- One rod a year, the common hip axis of a walking robot's two legs.
- All distances run outward from the robot's middle, the same on both sides:
  - 15 to 17 mm: a post with a 2.1 mm hole, in which the rod is fixed
  - 17 to 22 mm: a loose spacer, bore 2.1 mm
  - 22.1 to 28.9 mm: the leg, whose pieces rock on the rod in 2.2 mm holes
  - beyond: a retainer, 4.8 mm long, with a 4 mm long M1.6 thread flush with its inner face.
- The retainer is tightened by hand, must leave the leg 0.3 mm free, and comes off without tools.
- Load: 12 N on a leg, at 25.5 mm, when a foot jams and the motor stalls.

The holes call for a 2 mm rod, so the question is whether that is strong enough. The leg's load acts 8.5 mm outside the post: 12 x 8.5 = 102 N mm, or 130 MPa on a 2 mm round. C45 steel wire carries that with a wide margin.

The wire keeps its drawn diameter through posts, spacers and legs. Only the ends are turned, to M1.6 tips 4.5 mm long. The step behind each tip lies 29.2 mm from the middle, 0.3 mm beyond the leg. The retainer locks against this step, and the leg stays free however hard it is tightened.

A relief at the root of the thread, 1 mm long and 1.15 mm across, lets the retainer reach the step. The tip ends 0.3 mm inside the retainer. Overall the rod is 67.4 mm long.

The part in CadQuery (millimetres):

```python
"""Hip rod."""

import cadquery as cq

STICK_T = 2
PLATE_T = 2.5  # brown fibreboard of hip plates and feet
PIN_D = 2
SIDE_PLAY = 0.15  # between faces that turn on each other, set by the pins' collars and the rods' shoulders
LEAD_IN = 0.3
COLLAR_L = PLATE_T + 2 * SIDE_PLAY
ROD_TIP = (1.6, 4.5, 0.35, 1.15)
TIP_RELIEF_W = 1
LEG_Y = 25.5
STICK_OFF = (COLLAR_L + STICK_T) / 2
STACK_OFF = STICK_OFF + STICK_T / 2
SHOULDER_OFF = STACK_OFF + 2 * SIDE_PLAY
HIP_ROD_L = 2 * (LEG_Y + SHOULDER_OFF + ROD_TIP[1])
diameter = PIN_D
length = HIP_ROD_L
tip = ROD_TIP

thread, tip_l, _, relief_d = tip
shoulder = length / 2 - tip_l
piece = cq.Workplane("XY").workplane(offset=-shoulder).circle(diameter / 2).extrude(2 * shoulder)
for end in (">Z", "<Z"):
    piece = (
        piece.faces(end).workplane().circle(relief_d / 2).extrude(TIP_RELIEF_W)
        .faces(end).workplane().circle(thread / 2).extrude(tip_l - TIP_RELIEF_W)
    )
piece = piece.faces("<Z or >Z").edges().chamfer(LEAD_IN)

result = piece
```
